The top of a robot's elbow opens for belt service. The joint between its cover and the casting must keep out melt water and fine grit, and survive being opened now and then.

Datum: the middle of the joint face, x forward (mm).

- Cover's land: its inner edge runs at x = ±52.5 and y = ±41; its outer edge at y = ±46 and, in front, x = 55.5.
- Casting's opening: x from -42 to 48, y from -33 to 33.
- Screws M3 at (-46, ±37) and (49, ±37), in posts of diameter 9.5 on the cover.
- A connector's steel strap, 1.5 thick, lies on the casting from x = 12 to 40 and reaches out to y = 40.5.
- The joint closes to 1.0.
- 10 a year.

The strap decides the width. It is thicker than the closed joint and ends at y = 40.5, so the seal has to run outside it. I start the rim at 41, level with the cover's inner wall, and make it 2.5 mm wide. The outline is then 110 x 87 mm with 5 mm corners, and stays on the land all round.

The sheet is 1.2 mm NBR. Closing to 1.0 mm squeezes it by 17 %, which flat rubber takes with four small screws.

The screws stand inside the rim. Each gets an eye of 9.5 mm with a 3.4 mm hole, the same size as the cover's post, so the post presses on rubber and doesn't tilt the cover. The eyes run into the rim, which keeps the gasket in one piece and holds it in place during fitting. It is cut by laser, so ten a year need no die.

CAD program (CadQuery, mm):

```python
"""Elbow gasket."""

import cadquery as cq

SIDES = (-1, 1)
CLEAR = {3: 3.4, 4: 4.5, 5: 5.5, 6: 6.6, 8: 9, 10: 11}  # ISO 273, medium
COUNTERBORE = {3: 6.5, 4: 8, 5: 10, 6: 11, 8: 14}


def rounded_box(x0, x1, y0, y1, r, height):
    return (
        cq.Workplane("XY", origin=(x0, y0, 0))
        .box(x1 - x0, y1 - y0, height, centered=False)
        .edges("|Z")
        .fillet(r)
    )


GASKET_FREE = 1.2
COVER_WALL = 2.5
ELBOW_STEP = 56
ELBOW_BOLTS = [(x, s * 37) for x in (-46, 49) for s in SIDES]
bolts = ELBOW_BOLTS
screw = 3

rim = rounded_box(-55, ELBOW_STEP - 1, -43.5, 43.5, 5, GASKET_FREE)
opening = rounded_box(
    -55 + COVER_WALL,
    ELBOW_STEP - 1 - COVER_WALL,
    -43.5 + COVER_WALL,
    43.5 - COVER_WALL,
    5 - COVER_WALL,
    GASKET_FREE,
)
eyes = cq.Workplane("XY").pushPoints(bolts).circle(COUNTERBORE[screw] / 2 + 1.5).extrude(GASKET_FREE)
holes = cq.Workplane("XY").pushPoints(bolts).circle(CLEAR[screw] / 2).extrude(GASKET_FREE)

result = rim.cut(opening).union(eyes).cut(holes)
```
